- A strut in the bumper of a driverless car: it ties the middle of the bumper bar to a block on the car's nose.
- Datum: the M8 thread in the block, with a flat seat round it.
- The far end rests on a plate with an M8 clearance hole, 194 toward the car's centre line and 307 forward. Both seats are level and at the same height.
- The bumper bar's rear face lies 23 ahead of that far hole.
- A mirrored strut ends beside it; the centre line is 30 from the far hole.
- Load: 2 kN sideways at the bumper. If this pair takes it alone, that is 1.9 kN along each strut, push or pull.
- Rain and stone chips; hands touch it.
- 80 a year.

Two level seats 363 mm apart and a load along the line between them call for a straight tube, sawn square. I take 30 x 30 x 3 mm in 6061, left bare. Flat faces sit on the seats without brackets or welding.

Stress is low: 1.9 kN over about 260 mm² at the screw holes is 7 MPa, and the seat's 15 mm offset from the tube's middle adds about 15 MPa in bending. The section is stiff enough that buckling plays no part.

The weak point would be the screw crushing the hollow tube. Each end therefore has a 12.2 mm hole in the upper wall and a 9 mm hole in the lower one. A spacer drops through the larger hole and stands on the far wall, so the screw clamps only solid metal.

The tube runs 16 mm past each hole. At the far end its corner then stays 1.5 mm off the bumper bar and about 9 mm off the centre line.

The model, in build123d:

```python
"""Inner stay. The origin is on the axis of the block's thread, 15 above its seat, at the tube's mid-height; x runs along the tube to the far hole, and z is up."""

from functools import cache
from math import hypot
from build123d import *

CLEAR = {3: 3.4, 4: 4.5, 5: 5.5, 6: 6.6, 8: 9, 10: 11, 12: 13}  # ISO 273 clearance holes
BAR = 30
BAR_WALL = 3
BAR_EDGE = 2
INNER_STAY = ((224, 1315), (30, 1622))
STAY_TAIL = 16
SPACER_HOLE = 12.2
LOW = (Align.CENTER, Align.CENTER, Align.MIN)


def rods(plane, points, d, z0, z1, mode=Mode.ADD):
    """Round bosses from height z0 to z1 over the plane."""
    with Locations(*[plane.location * Pos(x, y, min(z0, z1)) for x, y in points]):
        Cylinder(d / 2, abs(z1 - z0), align=LOW, mode=mode)


def holes(plane, points, d, z0, z1):
    rods(plane, points, d, z0, z1, Mode.SUBTRACT)


def box_tube(w, h, wall, r, x0, x1):
    """A length of hollow section along x, w wide and h high."""
    with BuildSketch(Plane.YZ.offset(x0)) as section:
        RectangleRounded(w, h, r)
        RectangleRounded(w - 2 * wall, h - 2 * wall, max(r - wall, 0.5), mode=Mode.SUBTRACT)
    extrude(section.sketch, x1 - x0)


def bar_tube(x0, x1, screws):
    with BuildPart() as tube:
        box_tube(BAR, BAR, BAR_WALL, BAR_EDGE, x0, x1)
        holes(Plane.XY, [(x, 0) for x in screws], SPACER_HOLE, 0, BAR)
        holes(Plane.XY, [(x, 0) for x in screws], CLEAR[8], -BAR, 0)
    return tube.part


def stay_span(stay):
    (x0, y0), (x1, y1) = stay
    return hypot(x1 - x0, y1 - y0)


@cache
def make_inner_stay():
    return bar_tube(-STAY_TAIL, stay_span(INNER_STAY) + STAY_TAIL, (0, stay_span(INNER_STAY)))


result = make_inner_stay()
```
